- Closes the far end of a channel rail and fixes a lead screw lengthwise. Datum: the rail's end face and underside; the screw's axis is 14 mm up.
- Ball bearing 4 x 11 x 4 mm, its inner face 1 mm inside the rail's end.
- Behind it comes a steel retainer, 11 diameter and 5 long. It carries two M1.6 screws, top and bottom, 5 mm outside the rail's end. Their heads, 3 across, reach 6.5 from the axis and must hold the retainer lengthwise.
- Thrust: up to 180 N, both ways, when the motor stalls.
- Rail: 27 wide; channel 24.2 wide, floor ridge 4 high, lips' undersides at 7.8, opening 18. Two M2.5 threads 5 mm in, 5 either side of centre, driven from above past a 5 mm screw.
- Room air, with its moisture. 5,000 wanted each year.
- The moulding is shared with the end supports of a hand-driven slide, whose screw runs in bushes and against a thrust washer. Its foot has holes for two M3 screws, 5 mm outside the rail's end and 8.5 either side of centre.

Thrust comes both ways, and a press fit in plastic creeps, so neither direction relies on one.

Towards the rail, the bearing's outer ring rests on a lip 1 mm thick with a 9.4 mm bore. Sheared round 10.95 mm, the lip sees 180 / 34 = 5 MPa. Away from the rail, the retainer's screw heads bear in 3.05 mm holes through top and bottom: 90 / (3 x 0.9) = 33 MPa, which PA6-GF30 carries.

The body is moulded, then conditioned to room moisture before it is bored. Bored dry, the seat would swell loose. The seat is 10.95 mm, 0.05 tight on the bearing. It ends 0.2 mm short of the bearing's outer face, so that the retainer meets the ring and not the plastic. Beyond it the bore opens to 11.1 mm for the retainer.

The nose slips under the rail's lips. Its two 4 mm holes take brass sleeves, which carry the clamping force.

CAD program (CadQuery, mm):

```python
"""Bearing support. The end support's moulding, drilled for the lock screws' heads and bored for the ball bearing and its retainer."""

from math import radians, tan
import cadquery as cq

DRAFT = 0.6  # degrees, on all mouldings
SLOPE = tan(radians(DRAFT))
STOCK = 0.3  # on moulded and cast faces that are machined
PLAY = 0.15  # on each side of a moulding in its guide; the mould strays 0.1 and the extrusion 0.15 in all
LEAD_IN = 0.3
AXIS_Z = 14  # screw centre above the base
RAIL_W, RAIL_H = 27, 9
RAIL_WALL = 1.4
LIP_GAP, LIP_T = 18, 1.2
RIDGE_Z = 4
RIDGE_FOOT_W = 17.6
CHANNEL_W, LIP_Z = RAIL_W - 2 * RAIL_WALL, RAIL_H - LIP_T
SUPPORT_T, SUPPORT_W, SUPPORT_H = 10, 27, 20.5
EAR_SLOT_W, FOOT_HOLE_Y, FOOT_HOLE_D = 3.8, 8.5, 3.6
POCKET_WALL, POCKET_FLOOR, POCKET_TOP, POCKET_Y = 1, 1.5, 10.5, 5.6
NOSE_L, NOSE_CHAMFER = 10, 0.5
DECK_Z = 5.2  # underside of the nose's two edges, which lie under the rail's lips
NOSE_W, NOSE_TOP = CHANNEL_W - 2 * PLAY, LIP_Z - 0.2  # a slip fit under the lips
GUSSET_Y, GUSSET_T, GUSSET_TOP, GUSSET_TIP, GUSSET_R = LIP_GAP / 2 - PLAY, 1.4, 16.5, 8.5, 0.2
NOSE_SCREW_X, NOSE_SCREW_Y = 5, 5  # two from above in each nose; their heads pass beside the lead screw
LIMITER_D = 4
LIMITER_L = 2.5
NOSE_FLOOR = RIDGE_Z + LIMITER_L + NOSE_SCREW_X * SLOPE  # level with the sleeves
BOSS_D, BOSS_L = 12.9, 2  # round the lead screw, between the gussets
CORING_W, CORING_Z, CORING_H, CORING_FLOOR = 7, 2, 4.5, 2.5
BEARING_D, BEARING_L, BEARING_PRESS = 11, 4, 0.05  # the moulding has taken up room moisture before it is bored, so that the seat stays tight
BEARING_LIP_D, BEARING_LIP_T = 9.4, 1
BEARING_X = BEARING_LIP_T - BOSS_L
RETAINER_X = BEARING_X + BEARING_L
RETAINER_PLAY = 0.1
CLAMP_ROOM = 0.2  # by which seat and journal end short of the bearing's rings
LOCK_X, LOCK_HOLE_D = SUPPORT_T / 2, 3.05


def both_sides(half):
    """A symmetric outline from its right half."""
    return [*half, *[(-x, y) for x, y in reversed(half)]]


def across(x, z=0):
    """A workplane across the rail at x, with its origin at height z; it faces -x."""
    return cq.Workplane(cq.Plane(origin=(x, 0, z), xDir=(0, -1, 0), normal=(-1, 0, 0)))


def make_nose():
    """The plate that slides in under the rail's lips, and its two gussets; it points along -x. Its sole is still to be made flat."""
    sole = RIDGE_Z - 2 * STOCK
    side = NOSE_W / 2

    # Gussets and the floor between them
    gussets = both_sides([
        (GUSSET_Y, sole),
        (GUSSET_Y, GUSSET_TOP + 1),
        (GUSSET_Y - GUSSET_T, GUSSET_TOP + 1),
        (GUSSET_Y - GUSSET_T, NOSE_FLOOR),
    ])
    roots = cq.selectors.BoxSelector(
        (-GUSSET_Y, NOSE_FLOOR - 0.1, -1), (GUSSET_Y, NOSE_FLOOR + 0.1, 1)
    )
    section = cq.Sketch().polygon([*gussets, gussets[0]]).vertices(roots).fillet(GUSSET_R).reset()
    nose = across(0).placeSketch(section).extrude(NOSE_L, taper=DRAFT)

    # Foot, whose flanks run on up into the tongues
    foot = (
        across(0)
        .polyline(both_sides([
            (RIDGE_FOOT_W / 2, sole),
            (RIDGE_FOOT_W / 2 + 1.5 * NOSE_CHAMFER, sole + 1.5 * (DECK_Z - sole)),
        ]))
        .close()
        .extrude(NOSE_L, taper=DRAFT)
    )

    # Tongues under the rail's lips, rooted in the gussets
    tongue = (
        across(0)
        .polyline([
            (GUSSET_Y - GUSSET_T / 2, DECK_Z),
            (side, DECK_Z),
            (side, NOSE_TOP - NOSE_CHAMFER),
            (side - NOSE_CHAMFER, NOSE_TOP),
            (GUSSET_Y - GUSSET_T / 2, NOSE_TOP),
        ])
        .close()
        .extrude(NOSE_L, taper=DRAFT)
    )
    nose = nose.union(foot).union(tongue).union(tongue.mirror("XZ"))

    # Lead-in on the tongues' corners, and under the sole's end
    corner = (
        cq.Workplane("XY")
        .polyline([(-NOSE_L, side - 2 * NOSE_CHAMFER), (-NOSE_L, side), (-NOSE_L + 3 * NOSE_CHAMFER, side)])
        .close()
        .extrude(RAIL_H)
    )
    rise = RIDGE_Z + NOSE_CHAMFER
    under = (
        cq.Workplane("XZ")
        .polyline([(rise - NOSE_L, 0), (-NOSE_L - 1, rise + 1), (-NOSE_L - 1, 0)])
        .close()
        .extrude(RAIL_W, both=True)
    )
    over = (
        cq.Workplane("XZ")
        .polyline([(0, GUSSET_TOP), (-NOSE_L, GUSSET_TIP), (-NOSE_L, SUPPORT_H), (0, SUPPORT_H)])
        .close()
        .extrude(RAIL_W, both=True)
    )
    return nose.cut(corner).cut(corner.mirror("XZ")).cut(under).cut(over)


def make_end_support():
    """The origin is on the base, in the face that meets the rail's end; the nose points to -x."""
    body = (
        cq.Workplane("XZ")
        .polyline([(0, 0), (SUPPORT_T, 0), (SUPPORT_T, SUPPORT_H - SUPPORT_T * SLOPE), (0, SUPPORT_H)])
        .close()
        .extrude(SUPPORT_W / 2, both=True)
    )

    # Pockets for the heads of two M3 foot screws, and slots over them for the key
    pocket_section = (
        cq.Sketch()
        .rect(SUPPORT_T - 2 * POCKET_WALL, POCKET_TOP - POCKET_FLOOR)
        .vertices()
        .fillet(0.6)
        .reset()
    )
    pocket = (
        cq.Workplane("XZ", origin=(SUPPORT_T / 2, SUPPORT_W / 2, (POCKET_FLOOR + POCKET_TOP) / 2))
        .placeSketch(pocket_section)
        .extrude(SUPPORT_W / 2 - POCKET_Y, taper=DRAFT)
    )
    flare = (SUPPORT_W / 2 - FOOT_HOLE_Y) * SLOPE
    slot = (
        cq.Workplane("XY", origin=(SUPPORT_T / 2, 0, POCKET_TOP - 1))
        .moveTo(EAR_SLOT_W / 2, FOOT_HOLE_Y)
        .lineTo(EAR_SLOT_W / 2 + flare, SUPPORT_W / 2)
        .lineTo(-EAR_SLOT_W / 2 - flare, SUPPORT_W / 2)
        .lineTo(-EAR_SLOT_W / 2, FOOT_HOLE_Y)
        .threePointArc((0, FOOT_HOLE_Y - EAR_SLOT_W / 2), (EAR_SLOT_W / 2, FOOT_HOLE_Y))
        .close()
        .extrude(SUPPORT_H)
    )
    for tool in (pocket, slot):
        body = body.cut(tool).cut(tool.mirror("XZ"))
    foot_holes = (
        cq.Workplane("XY")
        .pushPoints([(SUPPORT_T / 2, FOOT_HOLE_Y), (SUPPORT_T / 2, -FOOT_HOLE_Y)])
        .circle(FOOT_HOLE_D / 2)
        .extrude(POCKET_FLOOR + 1)
    )
    body = body.cut(foot_holes)

    # Nose, with a flat sole and holes for the sleeves, and the boss between its gussets
    below_sole = cq.Workplane("XY").box(NOSE_L, RAIL_W, RIDGE_Z, centered=(False, True, False)).translate((-NOSE_L, 0, 0))
    sleeve_holes = (
        cq.Workplane("XY", origin=(0, 0, RIDGE_Z))
        .pushPoints([(-NOSE_SCREW_X, -NOSE_SCREW_Y), (-NOSE_SCREW_X, NOSE_SCREW_Y)])
        .circle(LIMITER_D / 2)
        .extrude(LIMITER_L + 1)
    )
    body = body.union(make_nose().cut(below_sole).cut(sleeve_holes))
    boss = across(0, AXIS_Z).circle(BOSS_D / 2).extrude(BOSS_L, taper=DRAFT)
    web = (
        across(0, (AXIS_Z + DECK_Z) / 2)
        .rect(2 * GUSSET_Y - GUSSET_T, AXIS_Z - DECK_Z)
        .extrude(BOSS_L, taper=DRAFT)
    )
    body = body.union(boss.union(web))

    coring_section = cq.Sketch().rect(CORING_W, CORING_H).vertices().fillet(1).reset()
    coring = (
        across(SUPPORT_T, CORING_Z + CORING_H / 2)
        .placeSketch(coring_section)
        .extrude(SUPPORT_T - CORING_FLOOR, taper=DRAFT)
    )
    return body.cut(coring)


seat, guide, step = (BEARING_D - BEARING_PRESS) / 2, (BEARING_D + RETAINER_PLAY) / 2, RETAINER_X - CLAMP_ROOM
lock_hole = cq.Workplane("XY").center(LOCK_X, 0).circle(LOCK_HOLE_D / 2).extrude(SUPPORT_H)
bore = (
    cq.Workplane("XY", origin=(0, 0, AXIS_Z))
    .polyline([
        (-BOSS_L, 0),
        (SUPPORT_T, 0),
        (SUPPORT_T, guide + LEAD_IN),
        (SUPPORT_T - LEAD_IN, guide),
        (step, guide),
        (step, seat),
        (BEARING_X, seat),
        (BEARING_X, BEARING_LIP_D / 2),
        (-BOSS_L, BEARING_LIP_D / 2),
    ])
    .close()
    .revolve(360, (0, 0, 0), (1, 0, 0))
)

result = make_end_support().cut(lock_hole).cut(bore)
```
